Crew on deck hang a 65 kg camera housing on a post of a towed sled and lift it off again after every dive; one carrier a year links the two. All heights count from a fixed stud on the post, whose neck is 14 mm thick and 13 long and whose head is 22 mm wide: an M12 bolt comes through the post 120 mm below it and reaches 12.5 mm past the post's face. Two clamps, 80 mm below and 162.5 mm above the stud, each bring two M10 bolts 92 mm to either side, and hold the housing's axis 117 mm in front of the carrier. Swell doubles the load to 1.3 kN, in salt water.

The housing should hang by itself before anyone reaches for a spanner. A keyhole does that: a 24 mm hole passes the stud's head, and a 15 mm slot above it drops 22 mm over the neck. One M12 thread below takes the lock bolt.

The plate is 12 mm thick, which leaves 1 mm under the stud's head and gives the lock bolt its full thread. A 60 mm spine joins two arms, 206 × 40 mm, with M10 threads for the clamps.

The weight's whole moment about the middle of the plate is 1,300 N × 123 mm = 160 N m. Over the 36 mm left beside the keyhole that is at most 185 MPa. 6061-T6 yields at about 240, and no weld softens it here.

The outline, with 6 mm corners, is laser-cut; the threads are tapped, and the plate is painted.

The part in OpenSCAD (millimetres):

```openscad
// Camera carrier. y points up and counts from the ground under the sled's skids, so the stud is at y = 540; the face at z = 0 lies against the post.

$fn = 96;

CAMERA_D = 150;
CAMERA_STRAP_T = 6;
CAMERA_HOOK = 540;
LOCK_DROP = 120;
HOOK_DROP = 22;
STUD_NECK_D = 14;
STUD_HEAD_D = 22;
STUD_PLAY = 1;
CARRIER_T = 12;
SPINE_W = 60;
ARM_W = 40;
CLAMP_W = 25;
STRAP_WRAP = 60;
STRAP_BEND_R = 12;
STRAP_EAR = 11;
LINER_T = 3;
LINER_SQUEEZE = 0.6;
CAMERA_CLAMP_Z = 460;
CAMERA_TOP = 715;
CORNER_R = 6;
LOCK_SCREW = 12;
CLAMP_SCREW = 10;
eps = 0.1;

strap_r = CAMERA_D / 2 + LINER_T - LINER_SQUEEZE + CAMERA_STRAP_T / 2;

// Where a strap's ears begin: distance to the side.
strap_knee = (strap_r + STRAP_BEND_R) * sin(STRAP_WRAP);
clamp_offset = ceil(strap_knee + 11);

// The uppermost saddle lies against the cap's rim, so the housing hangs on that and not on friction.
ledge = CAMERA_TOP - CLAMP_W / 2;

clamps = [CAMERA_CLAMP_Z, ledge];
lock_y = CAMERA_HOOK - LOCK_DROP;

module fillet_corners(r) {
    offset(r = r) offset(delta = -r)
        offset(r = -r) offset(delta = r)
            children();
}

module keyhole() {
    hull()
        for (k = [-1, 1])
            translate([0, CAMERA_HOOK - (HOOK_DROP + STUD_PLAY) / 2 + k * HOOK_DROP / 2])
                circle(d = STUD_NECK_D + STUD_PLAY);
    translate([0, CAMERA_HOOK - HOOK_DROP])
        circle(r = STUD_HEAD_D / 2 + STUD_PLAY);
}

module carrier_outline() {
    low = min(clamps[0], lock_y) - ARM_W / 2;
    high = clamps[1] + ARM_W / 2;
    arm_l = 2 * (clamp_offset + STRAP_EAR);
    difference() {
        fillet_corners(CORNER_R) {
            translate([-SPINE_W / 2, low])
                square([SPINE_W, high - low]);
            for (along = clamps)
                translate([0, along])
                    square([arm_l, ARM_W], center = true);
        }
        keyhole();
    }
}

module hole(at, d) {
    translate([at[0], at[1], -eps])
        cylinder(d = d, h = CARRIER_T + 2 * eps);
}

module carrier_holes() {
    hole([0, lock_y], LOCK_SCREW);
    for (along = clamps, k = [-1, 1])
        hole([k * clamp_offset, along], CLAMP_SCREW);
}

difference() {
    linear_extrude(CARRIER_T) carrier_outline();
    carrier_holes();
}
```
